Two potentiometers on a drill, one for speed and one for torque, are set by thumb, with gloves on, through 270°. Their shafts are parallel, 26 mm apart, 6 mm in diameter, each with a flat 1.5 mm from the axis along its last 7 mm. The housing's outer face lies 8.4 mm from the axes, and each wheel shows through a slot there, 22 mm long and 8.5 mm wide. The two must differ in colour. Oil mist and coolant reach them. That makes 4,000 a year.

Both wheels can be the same shape, so one mould serves, run in two colours. PA6 stands oil and coolant and is springy enough for a press fit.

A diameter of 24 mm stands 3.6 mm out of the housing and leaves 2 mm between the neighbours. The thickness of 7 mm uses the whole flat and leaves 0.75 mm on each side in the slot. Thirty grooves, about 0.5 mm deep, give the thumb its grip.

The D-shaped hole is 0.04 mm tighter than the shaft all round. It holds by friction, and the flat carries the torque. PA6 swells with water, though: in room air the hole grows by about 0.04 mm, half of the 0.08 mm of grip, and soaked with coolant by about 0.15 mm, which frees it. The slot then keeps the wheel on its shaft, and the flat still turns it, with about a degree of play.

A solid disc 7 mm thick would sink as it cools. I core it from one side to a web of 2.4 mm between a 10 mm hub and a rim of about 2.3 mm. The outside has 1° of draft toward that open side.

The model, in build123d:

```python
"""Thumbwheel, for speed or torque."""

import math
from build123d import *

Z = Vector(0, 0, 1)
CUT = Mode.SUBTRACT
STANDING = (Align.CENTER, Align.CENTER, Align.MIN)
DRAFT = 1
WHEEL_D = 24
WHEEL_T = 7
WHEEL_WEB = 2.4


def boss(d, at, length, way=Z, draft=DRAFT, mode=Mode.ADD):
    """A drafted cylinder, d across where it starts."""
    with Locations(Plane(Vector(at), z_dir=way)):
        Cone(d / 2, d / 2 - length * math.tan(math.radians(draft)), length, align=STANDING, mode=mode)


def outline(plane, *corners):
    """A polygon of (u, v) or (u, v, corner radius)."""
    points = [c[:2] for c in corners]
    if sum(a[0] * b[1] - b[0] * a[1] for a, b in zip(points, points[1:] + points[:1])) < 0:
        points.reverse()
    with BuildSketch(plane) as sketch:
        Polygon(*points, align=None)
        for u, v, r in (c for c in corners if len(c) > 2):
            fillet(sketch.vertices().sort_by_distance((u, v, 0))[0], r)
    return sketch.sketch


def turned(*profile, mode=Mode.ADD):
    """A closed profile of (diameter, z) or (diameter, z, corner radius), turned about z."""
    revolve(outline(Plane.XZ, *((p[0] / 2, *p[1:]) for p in profile)), Axis.Z, mode=mode)


def pot_shaft_section(grip):
    with BuildSketch() as section:
        Circle(3 - grip)
        with Locations((0, 3 - grip)):
            Rectangle(6, 3, mode=CUT)
    return section.sketch


with BuildPart() as part:
    boss(WHEEL_D, (0, 0, 0), WHEEL_T)
    with PolarLocations(WHEEL_D / 2 + 0.3, 30):
        Cone(0.75, 0.9, WHEEL_T, align=STANDING, mode=CUT)
    extrude(pot_shaft_section(0.04), WHEEL_T, mode=CUT)
    turned((10, WHEEL_T), (10.4, WHEEL_WEB), (WHEEL_D - 5, WHEEL_WEB), (WHEEL_D - 4.6, WHEEL_T), mode=CUT)

result = part.part
```
